Return currents of a motor inverter and a brake switch meet in this conductor, on a 70 x 32 ceramic with 0.3 copper foil on its back. All positions in mm from the ceramic's centre.

1. Bond wires of 0.4 land at y = 10.5: four each round x = 3.1, 15.1 and 29.7, three each round x = 7.8, 19.8 and 25.0. Four more, running along x, land at (-8.5, 10.6).
2. Three 0.5 wires lead to a terminal foot at (0, 18), with up to 35 A. One leads to a sensing foot at (36.8, 11.4).
3. Other copper lies left of x = -10.4, below y = 7 as far as x = -2, and below y = 8.5 from x = -1.2. Two small pads begin at x = 25.2 and y = 13.
4. Distance to other copper 0.7, to the ceramic's edge 0.8.
5. 200,000 a year, without etching.

Nothing is soldered on this conductor; it only receives wires, so their landing places set its shape. It is blanked from 0.3 ETP copper foil, which balances the back foil, and is bonded to the ceramic.

The strip starts at x = -9.6 and runs to x = 34. Its lower edge at y = 9.3 lies 1.2 below the row of bonds. At the left it drops to y = 7.8, which gives the four brake wires, side by side along y, copper on both sides. Up to x = 24.3 the strip reaches y = 15, so the main terminal's wires can start close to their foot.

Beyond that it narrows to 2.9 and passes under the two small pads with a 0.8 gap. This part carries one phase at most: 35 A over 5.4 mm makes about 0.13 W. It ends opposite the sensing foot, so that wire is short.

CAD program (build123d, mm):

```python
"""DC minus track. x and y start at the ceramic's centre, z at the underside of the baseplate's middle: the foil lies from z = 4.08 to 4.38."""

from math import atan2, cos, degrees, radians, tan
from build123d import *

PLATE_T = 3
SOLDER_T, FOIL_T, CERAMIC_T = 0.4, 0.3, 0.38
CHIP_T = 0.25  # every chip, with the solder under it
FOIL_Z = PLATE_T + SOLDER_T
CERAMIC_Z = FOIL_Z + FOIL_T
TRACK_Z = CERAMIC_Z + CERAMIC_T
CHIP_Z = TRACK_Z + FOIL_T
LEDGE_Z = 5.5
DECK_Z = 13
TIP_Z = 20.5
PLAY = 0.2
PLATE_L, PLATE_W, PLATE_R = 106.5, 40, 2  # corner radius
BOW_R, BOW_ANGLE = 2500, 0.8  # an arc as long as the substrate, and the slope of the straight ends
HOUSING_Z = 0.45  # how far those ends lift the housing
SCREW_PITCH = 93
SINK_D, SINK_ANGLE = 8.4, 82
TAIL_D = 7.2
GRID = 3.81
ROW_SEATS = 19
ROW_Y, END_X = 5.5 * GRID, 39.8
PIN_T, TIP_W, POINT_W, POINT_L = 0.8, 1.15, 0.8, 1.2
SHOULDER_W, SHOULDER_Z, SHOULDER_CHAMFER = 2.1, 15.7, 0.2
STOP_W, STOP_Z = 2.9, 12  # the lid lies on this widening
BLADE_W, BARB_L = 2.5, 1
BARBS = (2.75, 9.1), (2.85, 10.6)  # width and height: the lower bites 0.05 a side, the upper 0.05 more
NECK_W, NECK_H, BEND_R = 1.7, 2.2, 0.65
FOOT_W, FOOT_FROM, FOOT_TO = 3, 1.7, 4.3
IGBT, GATE_PAD, MOAT, GATE_OFF, EMITTER_OFF = (6, 6), 1.2, 0.1, 1.7, 0.8  # the emitter bonds keep off the guard rings at the rim
FAST_DIODE, BRAKE_DIODE, RECTIFIER = (3.4, 6), (3.2, 3.2), (5, 5)
THERMISTOR = (2, 1.25, 0.8)
CERAMIC_L, CERAMIC_W, MARGIN, GAP, TRACK_R = 70, 32, 1, 0.8, 0.3
JOINT_R = 2  # round corners spare the solder under the back foil
CU_X, CU_Y = CERAMIC_L / 2 - MARGIN, CERAMIC_W / 2 - MARGIN
LEG_X, LEG_PITCH = 4.4, 12
LEGS = [(LEG_X + i * LEG_PITCH, hand) for i, hand in enumerate((1, 1, -1))]  # the gates of leg W face the end pins
IGBT_OFF, DIODE_OFF, UPPER_Y, LOWER_Y = 2.1, 3.4, -5.5, 5
PHASE_PAD, PHASE_Y = (LEG_PITCH - GAP, 9), 4
OUTPUT_PAD, OUTPUT_Y = (LEG_PITCH - GAP, 3.4), -13.3
MAINS_X, MAINS_Y, MAINS_PITCH = -26.5, -11.8, 9.4
MAINS_PAD, MAINS_XS = (MAINS_PITCH - GAP, 6.4), [MAINS_X + i * MAINS_PITCH for i in range(3)]
PLUS_OFF, PLUS_Y, MINUS_OFF = -2.9, -0.8, 1.4
BRAKE_PAD, BRAKE_PAD_X = (15.4, 7.2), -18.1
BRAKE_X, BRAKE_Y, BRAKE_DIODE_AT = -14, 11.4, (-28.7, 9.5)
SENSOR_PAD, SENSOR_X, SENSOR_Y = (3, 2), 7.5 * GRID, 14
ARM_X, ARM_Y = -31.6, 12
MAINS_END, MAINS_HIGH = MAINS_X + MAINS_PAD[0] / 2, MAINS_Y + MAINS_PAD[1] / 2
N_END, N_LOW, N_HIGH, P_END, P_HIGH = -4.4, -7.8, -4.8, -6.8, 2.4
FEED_X, LINK_X, LINK_Y = -26.6, -2, 7
BAND_X, BAND_LOW, BAND_HIGH = -2.6, -10.8, -1.3
RETURN_X, RETURN_LOW, RETURN_HIGH = 24.3, 9.3, 12.2
TRACKS = {  # lugs of the mains and DC plus tracks reach round the arms to the corner pins
    "Mains track": [(-CU_X, -CU_Y), (MAINS_END, -CU_Y), (MAINS_END, MAINS_HIGH), (ARM_X + GAP, MAINS_HIGH),
                    (ARM_X + GAP, -ARM_Y - GAP), (-CU_X, -ARM_Y - GAP)],
    "Rectifier minus track": [(-CU_X, -ARM_Y), (ARM_X, -ARM_Y), (ARM_X, N_LOW), (N_END, N_LOW), (N_END, N_HIGH), (-CU_X, N_HIGH)],
    "Rectifier plus track": [(-CU_X, N_HIGH + GAP), (P_END, N_HIGH + GAP), (P_END, P_HIGH), (ARM_X, P_HIGH),
                             (ARM_X, ARM_Y), (-CU_X, ARM_Y)],
    "DC plus track": [(ARM_X + GAP, P_HIGH + GAP), (P_END + GAP, P_HIGH + GAP), (P_END + GAP, N_HIGH + GAP),
                      (BAND_X, N_HIGH + GAP), (BAND_X, BAND_LOW), (CU_X, BAND_LOW), (CU_X, BAND_HIGH), (LINK_X, BAND_HIGH),
                      (LINK_X, LINK_Y), (FEED_X, LINK_Y), (FEED_X, CU_Y), (-CU_X, CU_Y), (-CU_X, ARM_Y + GAP),
                      (ARM_X + GAP, ARM_Y + GAP)],
    "DC minus track": [(BRAKE_PAD_X + BRAKE_PAD[0] / 2 + GAP, LINK_Y + GAP), (LINK_X, LINK_Y + GAP), (LINK_X, RETURN_LOW),
                       (CU_X, RETURN_LOW), (CU_X, RETURN_HIGH), (RETURN_X, RETURN_HIGH), (RETURN_X, CU_Y),
                       (BRAKE_PAD_X + BRAKE_PAD[0] / 2 + GAP, CU_Y)],
}
GATE_D, CHIP_D, HEAVY_D, WIRE_GAP, BOND_SQUASH = 0.3, 0.4, 0.5, 0.3, 0.03
CUT_END, HEEL, HEEL_R = 1, 1.3, 1.5  # in wire diameters: behind a bond's middle, before it, and the heel's radius
CROWN = 0.2  # radius of a loop's peak, as a part of its span
BOND_X, BOND_Y, ARM_BOND_Y, LUG_BOND_Y, W_BOND = CU_X - 1.4, CU_Y - 1.2, ARM_Y - 1.4, CU_Y - 1, (32.9, -13)
FOOT_RISE = HOUSING_Z + LEDGE_Z + PIN_T - CHIP_Z
STITCH_SPAN = 7
LOOPS = {  # the wire; then each loop's span, its rise from bond to bond, and the place and height of its peak
    "Chip wire": (CHIP_D, [(5.5, -CHIP_T, 3, 1.6)]),
    "Long chip wire": (HEAVY_D, [(9, -CHIP_T, 5, 2.4)]),
    "Stitch wire": (CHIP_D, [(STITCH_SPAN, CHIP_T, 3, 2), (6, -CHIP_T, 3.3, 1.7)]),
    "Pin wire": (HEAVY_D, [(4.2, FOOT_RISE, 2.2, 3.4)]),
    "Long pin wire": (HEAVY_D, [(6.8, FOOT_RISE, 3.8, 3.4)]),
    # Gate wires climb at nearly 60 degrees, so that they leave the chip well inside the gate pad
    "Gate wire": (GATE_D, [(5.3, FOOT_RISE - CHIP_T, 2.5, 3.4)]),
    "Upper gate wire": (GATE_D, [(12.6, FOOT_RISE - CHIP_T, 2.4, 3.2)]),
    "Long gate wire": (GATE_D, [(13.6, FOOT_RISE - CHIP_T, 2.4, 3.2)]),
}


def level(z):
    return Plane.XY.offset(z)


def down_from(z):
    return -level(z)


def seat(side, step):
    """A pin's place on the grid, its foot pointing inward."""
    x, y = (step - ROW_SEATS // 2) * GRID, step * GRID
    at, turn = {"near": ((x, -ROW_Y), 0), "far": ((x, ROW_Y), 180), "left": ((-END_X, y), -90), "right": ((END_X, y), 90)}[side]
    return Pos(*at) * Rot(Z=turn)


PINOUT = {  # what each pin is for
    "near": {"L1": 0, "L2": 3, "L3": 6, "GU+": 9, "U": 10, "GV+": 13, "V": 14},
    "right": {"W": -3, "GW+": -2, "GW-": 2, "E": 3},
    "far": {"T2": 17, "T1": 16, "GV-": 11, "GU-": 10, "DC-": 9, "GB": 6, "B": 3, "DC+": 0},
    "left": {"P1": 3, "P2": 2, "N1": -2, "N2": -3},
}
PINS = {name: seat(side, step) for side, row in PINOUT.items() for name, step in row.items()}
SCREWS = [Rot(Z=turn) * Pos(SCREW_PITCH / 2, 0) for turn in (0, 180)]
HOUSING = Pos(Z=HOUSING_Z)
MAINS = ["Mains track-1", "Mains pad-1", "Mains pad-2"]


def blade_edge():
    """Half width and height of the pin's upright, from neck to point."""
    edge = [(NECK_W, LEDGE_Z + NECK_H), (BLADE_W, LEDGE_Z + NECK_H)]
    for width, z in BARBS:
        edge += [(BLADE_W, z - BARB_L), (width, z - BARB_L / 2), (width, z), (BLADE_W, z)]
    edge += [(BLADE_W, STOP_Z), (STOP_W, STOP_Z), (STOP_W, DECK_Z), (SHOULDER_W, DECK_Z),
             (SHOULDER_W, SHOULDER_Z - SHOULDER_CHAMFER), (SHOULDER_W - 2 * SHOULDER_CHAMFER, SHOULDER_Z),
             (TIP_W, SHOULDER_Z), (TIP_W, TIP_Z - POINT_L), (POINT_W, TIP_Z)]
    return [(w / 2, z - LEDGE_Z) for w, z in edge]


def make_pin():
    with BuildPart() as pin:
        with BuildSketch(Plane.XZ):
            Polygon(*blade_edge(), *[(-x, z) for x, z in reversed(blade_edge())], align=None)
        extrude(amount=PIN_T / 2, both=True)
        with BuildLine(Plane.YZ):
            FilletPolyline((0, NECK_H), (0, PIN_T / 2), (FOOT_FROM, PIN_T / 2), radius=BEND_R + PIN_T / 2)
        with BuildSketch(level(NECK_H)):
            Rectangle(NECK_W, PIN_T)
        sweep()
        with Locations((0, FOOT_FROM)):
            Box(FOOT_W, FOOT_TO - FOOT_FROM, PIN_T, align=(Align.CENTER, Align.MIN, Align.MIN))
    return pin.part


def make_baseplate():
    slope = radians(BOW_ANGLE)
    apex = PLATE_T + BOW_R - BOW_R / cos(slope)  # where the top faces of the straight ends would meet
    with BuildPart() as plate:
        with BuildSketch(Plane.XZ):
            with BuildLine():
                ends = []
                for depth in 0, PLATE_T:
                    corners = [(x, apex - depth / cos(slope) + abs(x) * tan(slope)) for x in (-PLATE_L, 0, PLATE_L)]
                    FilletPolyline(*corners, radius=BOW_R + depth)
                    ends.append(corners[::2])
                for end in zip(*ends):
                    Line(*end)
            make_face()
        extrude(amount=PLATE_W, both=True)
        with BuildSketch(level(-PLATE_T)):
            RectangleRounded(PLATE_L, PLATE_W, PLATE_R)
        extrude(amount=3 * PLATE_T, mode=Mode.INTERSECT)
        with Locations(down_from(apex - PLATE_T + SCREW_PITCH / 2 * tan(slope) - PLAY)), Locations(*SCREWS):
            CounterSinkHole((TAIL_D + PLAY) / 2, sink_radius(-PLAY), counter_sink_angle=SINK_ANGLE)
    return plate.part


def sink_radius(z):
    """The countersink's radius so far above the baseplate's underside."""
    return SINK_D / 2 - z * tan(radians(SINK_ANGLE / 2))


def make_pad(length, width, thickness=FOIL_T, radius=TRACK_R):
    with BuildPart() as pad:
        with BuildSketch():
            RectangleRounded(length, width, radius)
        extrude(amount=thickness)
    return pad.part


def make_solder():  # as melted between the bowed baseplate and the back foil
    plate = make_baseplate()
    with BuildPart() as solder:
        with BuildSketch(down_from(FOIL_Z)):
            RectangleRounded(2 * CU_X, 2 * CU_Y, JOINT_R)
        extrude(amount=2 * SOLDER_T)
        add(plate, mode=Mode.SUBTRACT)
    return solder.part


def make_track(name):  # pads and tracks are blanked and set out by a stencil, not etched after bonding
    with BuildPart() as track:
        with BuildSketch() as shape:
            Polygon(*TRACKS[name], align=None)
            fillet(shape.vertices(), TRACK_R)
        extrude(amount=FOIL_T)
    return track.part


def make_ceramic():
    return make_pad(CERAMIC_L, CERAMIC_W, CERAMIC_T)


def make_chip(length, width, thickness=CHIP_T, gate=False):
    with BuildPart() as chip:
        with BuildSketch():
            Rectangle(length, width)
        extrude(amount=thickness)
        if gate:  # a moat parts the gate pad from the emitter metal
            with BuildSketch(level(thickness)), Locations((-GATE_OFF, 0)):
                Rectangle(GATE_PAD + 2 * MOAT, GATE_PAD + 2 * MOAT)
                Rectangle(GATE_PAD, GATE_PAD, mode=Mode.SUBTRACT)
            extrude(amount=-thickness / 5, mode=Mode.SUBTRACT)
    return chip.part


def make_wire(name):
    """A wire as the wedge bonder lays it from the spool: bond, loop, bond, cut."""
    diameter, loops = LOOPS[name]
    x, z, heel, end = 0, diameter / 2, HEEL * diameter, CUT_END * diameter
    corners, radii = [(-end, z)], []
    for span, rise, peak_at, peak in loops:
        corners += [(x + heel, z), (x + peak_at, z + peak), (x + span - heel, z + rise)]
        radii += [HEEL_R * diameter, CROWN * span, HEEL_R * diameter]
        x, z = x + span, z + rise
    with BuildPart() as wire:
        with BuildLine(Plane.XZ):
            FilletPolyline(*corners, (x + end, z), radius=radii)
        with BuildSketch(Plane.YZ.offset(-end)), Locations((0, diameter / 2)):
            Circle(diameter / 2)
        sweep()
    return wire.part


def wiring():
    """For each kind of wire: the place of every copy, and the copies that it is bonded to."""
    wires = {name: [] for name in LOOPS}

    def bond(kind, ends, start, heading, count, z=CHIP_Z + CHIP_T):
        """Parallel wires, from a first bond at start."""
        pitch = LOOPS[kind][0] + WIRE_GAP
        for i in range(count):
            wires[kind].append((Pos(*start, z - BOND_SQUASH) * Rot(Z=heading) * Pos(0, (i - (count - 1) / 2) * pitch), ends))

    def to_pin(pin, copy, count=3, kind="Pin wire", start=None, z=CHIP_Z):
        """Wires to a pin's foot, from start or else from the nearest edge of the substrate."""
        foot = (PINS[pin] * Pos(0, (FOOT_FROM + FOOT_TO) / 2)).position
        x, y = start or (max(-BOND_X, min(foot.X, BOND_X)), max(-BOND_Y, min(foot.Y, BOND_Y)))
        ends = [copy, f"Pin-{list(PINS).index(pin) + 1}"]
        bond(kind, ends, (x, y), degrees(atan2(foot.Y - y, foot.X - x)), count, z)

    for n, (x, pad) in enumerate(zip(MAINS_XS, MAINS), 1):  # rectifier
        bond("Long chip wire", [f"Rectifier diode-{n}", pad], (x + PLUS_OFF, PLUS_Y), -90, 3)
        bond("Chip wire", [f"Rectifier diode-{n + 3}", "Rectifier minus track-1"], (x + MINUS_OFF, MAINS_Y), 90, 4)
    to_pin("L1", MAINS[0], start=(-BOND_X, -LUG_BOND_Y))
    to_pin("L2", MAINS[1], kind="Long pin wire", start=(MAINS_XS[1] + PLUS_OFF, MAINS_Y))
    to_pin("L3", MAINS[2], start=(MAINS_XS[2] + PLUS_OFF, -BOND_Y))
    for n, y in (1, ARM_BOND_Y), (2, 2 * GRID):
        to_pin(f"P{n}", "Rectifier plus track-1", start=(-BOND_X, y))
        to_pin(f"N{3 - n}", "Rectifier minus track-1", start=(-BOND_X, -y))
        to_pin(f"T{n}", f"Sensor pad-{n}", 1)
    for n, (phase, (x, hand)) in enumerate(zip("UVW", LEGS), 1):  # inverter
        for chip, off, count in ("IGBT", EMITTER_OFF - IGBT_OFF, 4), ("Fast diode", DIODE_OFF, 3):
            ends = [f"Output pad-{n}", f"{chip}-{n}", f"Phase pad-{n}"]
            bond("Stitch wire", ends, (x + hand * off, UPPER_Y - STITCH_SPAN), 90, count, z=CHIP_Z)
            bond("Chip wire", [f"{chip}-{n + 3}", "DC minus track-1"], (x + hand * off, LOWER_Y), 90, count)
        for sign, k, y, to_row in ("+", n, UPPER_Y, "Upper gate wire"), ("-", n + 3, LOWER_Y, "Long gate wire"):
            kind = to_row if hand > 0 else "Gate wire"
            to_pin(f"G{phase}{sign}", f"IGBT-{k}", 1, kind, (x - hand * (IGBT_OFF + GATE_OFF), y), CHIP_Z + CHIP_T)
        to_pin(phase, f"Output pad-{n}", start=None if hand > 0 else W_BOND)
    to_pin("DC+", "DC plus track-1", start=(-BOND_X, LUG_BOND_Y))
    to_pin("DC-", "DC minus track-1")
    to_pin("E", "DC minus track-1", 1)
    bond("Chip wire", ["IGBT-7", "DC minus track-1"], (BRAKE_X, BRAKE_Y - EMITTER_OFF), 0, 4)  # brake chopper
    bond("Chip wire", ["Brake diode-1", "Brake pad-1"], BRAKE_DIODE_AT, 0, 2)
    to_pin("GB", "IGBT-7", 1, "Gate wire", (BRAKE_X, BRAKE_Y + GATE_OFF), CHIP_Z + CHIP_T)
    to_pin("B", "Brake pad-1")
    return wires


WIRES = wiring()


def pattern():
    """The copper on the ceramic: each piece and its places."""
    return {
        **{name: (make_track(name), [Pos(Z=TRACK_Z)]) for name in TRACKS},
        "Mains pad": (make_pad(*MAINS_PAD), [Pos(x, MAINS_Y, TRACK_Z) for x in MAINS_XS[1:]]),
        "Phase pad": (make_pad(*PHASE_PAD), [Pos(x, PHASE_Y, TRACK_Z) for x, _ in LEGS]),
        "Output pad": (make_pad(*OUTPUT_PAD), [Pos(x, OUTPUT_Y, TRACK_Z) for x, _ in LEGS]),
        "Brake pad": (make_pad(*BRAKE_PAD), [Pos(BRAKE_PAD_X, BRAKE_Y, TRACK_Z)]),
        "Sensor pad": (make_pad(*SENSOR_PAD), [Pos(SENSOR_X + side * GRID / 2, SENSOR_Y, TRACK_Z) for side in (-1, 1)]),
    }


def circuit():
    """Every copy that the gel covers, in its place, by the name of its piece."""
    rows = (UPPER_Y, LOWER_Y)
    igbts = [Pos(x - hand * IGBT_OFF, y, CHIP_Z) * Rot(Z=90 - 90 * hand) for y in rows for x, hand in LEGS]
    bridge = [Pos(x + off, y, CHIP_Z) for off, y in ((PLUS_OFF, PLUS_Y), (MINUS_OFF, MAINS_Y)) for x in MAINS_XS]
    pieces = {
        "Solder preform": (make_solder(), [Pos()]),
        "Back foil": (make_pad(2 * CU_X, 2 * CU_Y, radius=JOINT_R), [Pos(Z=FOIL_Z)]),
        "Ceramic": (make_ceramic(), [Pos(Z=CERAMIC_Z)]),
        **pattern(),
        "IGBT": (make_chip(*IGBT, gate=True), igbts + [Pos(BRAKE_X, BRAKE_Y, CHIP_Z) * Rot(Z=-90)]),
        "Fast diode": (make_chip(*FAST_DIODE), [Pos(x + hand * DIODE_OFF, y, CHIP_Z) for y in rows for x, hand in LEGS]),
        "Brake diode": (make_chip(*BRAKE_DIODE), [Pos(*BRAKE_DIODE_AT, CHIP_Z)]),
        "Rectifier diode": (make_chip(*RECTIFIER), bridge),
        "Thermistor": (make_chip(*THERMISTOR), [Pos(SENSOR_X, SENSOR_Y, CHIP_Z)]),
        "Pin": (make_pin(), [HOUSING * Pos(Z=LEDGE_Z) * place for place in PINS.values()]),
        **{name: (make_wire(name), [place for place, _ in WIRES[name]]) for name in LOOPS},
    }
    return {name: [place * piece for place in places] for name, (piece, places) in pieces.items()}


inside = circuit()

result = [*inside['DC minus track']][0]
```
